A small air cylinder senses its piston by a ring magnet. This piece keeps the magnet in place, carries the front bumper and helps to guide the rod. Distances run forward from the piston's front face.

1. It fills the 6.5 mm from the piston to the rod's shoulder, which is 5.97 mm across, and is clamped there with about 750 N. The rod's stub is 4.48 mm.
2. The magnet, 14 x 9 x 3 mm, lies behind it around the piston's hub.
3. The bumper is 13 mm across and 1.5 thick, with a stretchable 6.8 mm bore. Its front face belongs at 5.0 mm.
4. The cylinder bore is 15 mm. The bumper meets a wall with a recess 9 mm across and 2 deep.
5. Air enters by a 1.2 mm side hole centred 2.5 mm behind that wall. It must stay open at the stop.
6. It must not shield the magnet. 5,000 a year.

Brass is non-magnetic, slides well in a greased bore and turns quickly, so the piece comes from C360 bar. Bore and outside are cut in one chucking, which keeps the guiding land true to the 4.5 H7 hole.

From the front come four steps. The collar, 8.2 mm across and 1.5 long, is chamfered so that the bumper slides over it, and it dips into the wall's recess at the stop. The 7 mm neck keeps the 6.8 mm bumper bore slightly stretched.

Next is a step 13 mm across and 1.5 long. At the stop it lies under the air hole and leaves a 1 mm gap to the bore, so air can still get in. Last is the 14.9 mm land, 2 mm long, which guides the rod and shuts the magnet in from the front.

CAD program (build123d, mm):

```python
"""Magnet retainer. z = 0 is its front end, at the rod's shoulder; z runs rearward, to the piston's front face at 6.5."""

from build123d import *

BORE = 15
LEAD_IN = 0.3
BUMPER_D, BUMPER_T = 13, 1.5
NECK_D, COLLAR_D, COLLAR_L = 7, 8.2, 1.5  # the bumper snaps over the collar
PISTON_D = BORE - 0.1  # the land guides the rod's inner end
RETAINER_STEP_L, RETAINER_LAND = 1.5, 2  # the step keeps the front airway open
RETAINER_L = COLLAR_L + BUMPER_T + RETAINER_STEP_L + RETAINER_LAND
PILOT_D = 4.5


def circles(part, d, *heights):
    """The circular edges of this diameter at these heights."""
    return [e for e in part.edges().filter_by(GeomType.CIRCLE)
            if abs(2 * e.radius - d) < 1e-4 and any(abs(e.arc_center.Z - z) < 1e-4 for z in heights)]


step_at = COLLAR_L + BUMPER_T
land_at = step_at + RETAINER_STEP_L
with BuildPart() as retainer:
    with BuildSketch(Plane.XZ):
        Polygon((0, 0), (COLLAR_D / 2, 0), (COLLAR_D / 2, COLLAR_L), (NECK_D / 2, COLLAR_L), (NECK_D / 2, step_at),
                (BUMPER_D / 2, step_at), (BUMPER_D / 2, land_at), (PISTON_D / 2, land_at),
                (PISTON_D / 2, RETAINER_L), (0, RETAINER_L), align=None)
    revolve(axis=Axis.Z)
    Hole(PILOT_D / 2)
    chamfer(circles(retainer, COLLAR_D, 0), (COLLAR_D - NECK_D) / 2)
    chamfer(circles(retainer, PISTON_D, land_at, RETAINER_L) + circles(retainer, PILOT_D, 0), LEAD_IN)

result = retainer.part
```
